While people change payloads, a hanging yoke must not drift round its vertical axis if someone leans on it. This part links the yoke to a fixed column on each side; six are made a year. Distances count from a horizontal axis that stands square to the yoke's vertical side face. Two M10 threads lie 285 and 325 mm below it, and a round cover of 228 mm radius about the axis leaves no room above them. A fixed plunger points down from the column, 295 mm out from that face. Its 12 mm pin has 20 mm of stroke and leaves its housing 703 mm below the axis. A hand push puts at most 250 N sideways on one pin. Gravity doesn't turn the yoke, and its drive is off.

Only a push by hand has to be held, so a bent strip is enough: S235, 60 x 9.53 mm, laser cut and bent once with 12 mm inside radius, then zinc plated.

One leg hangs down the yoke's face from just above the screws. The other reaches outward under the plunger, its top 7 mm below the plunger's housing, so the pin's 20 mm of stroke goes right through the strip. The 14 mm hole gives the pin 1 mm all round, which lets it drop in without exact aiming.

The sideways push twists the upright leg: 250 N x 295 mm = 74 N m, or about 45 MPa. The strip would not hold against the motor, so the plunger must block the drive's release.

CAD program (OpenSCAD, mm):

```openscad
// Parking bar. The origin lies where the horizontal axis meets the yoke's side face; x points out from that face, and y up.

$fn = 96;
eps = 0.01;

T10 = 9.53;
G25 = 25;
CLEAR_10 = 11;  // ISO 273, medium
AXIS_Z = 2450;  // height of the horizontal axis above the floor
PARK_Z = 1735;
PARK_X = 1990;
PARK_HOLE = 14;
ARM_X = [1180, 1380];
PARK_BAR_SCREWS = [-285, -325];

// Outer pitch drive
A4_depth = 265;
A4_plate_t = G25;
A4_face = A4_depth + A4_plate_t;
A4_X = ARM_X[1] + G25;

z = PARK_Z - AXIS_Z - T10 / 2;
reach = PARK_X - A4_X - A4_face;
top = PARK_BAR_SCREWS[0] + 20;
width = 60;
bend_r = 12;  // inside radius

function arc(c, r, from, to, n = $fn / 4) =
    [for (i = [0:n]) let (a = from + (to - from) * i / n) c + r * [cos(a), sin(a)]];

// The section of a sheet with one bend, its outer corner at (0, low)
module bent(end, low, high, t, r) {
    c = [t + r, low + t + r];
    polygon(concat(
        [[0, high]],
        arc(c, r + t, 180, 270),
        [[end, low], [end, low + t]],
        arc(c, r, 270, 180),
        [[t, high]]
    ));
}

// A plain hole, so deep to both sides of a plane
module hole(d, deep = T10 + eps) {
    cylinder(d = d, h = 2 * deep, center = true);
}

difference() {
    linear_extrude(width, center = true)
        bent(reach + 20, z, top, T10, bend_r);

    for (y = PARK_BAR_SCREWS)
        translate([0, y, 0]) rotate([0, 90, 0]) hole(CLEAR_10, 20);

    // takes the parking plunger
    translate([reach, z, 0]) rotate([90, 0, 0]) hole(PARK_HOLE, 20);
}
```
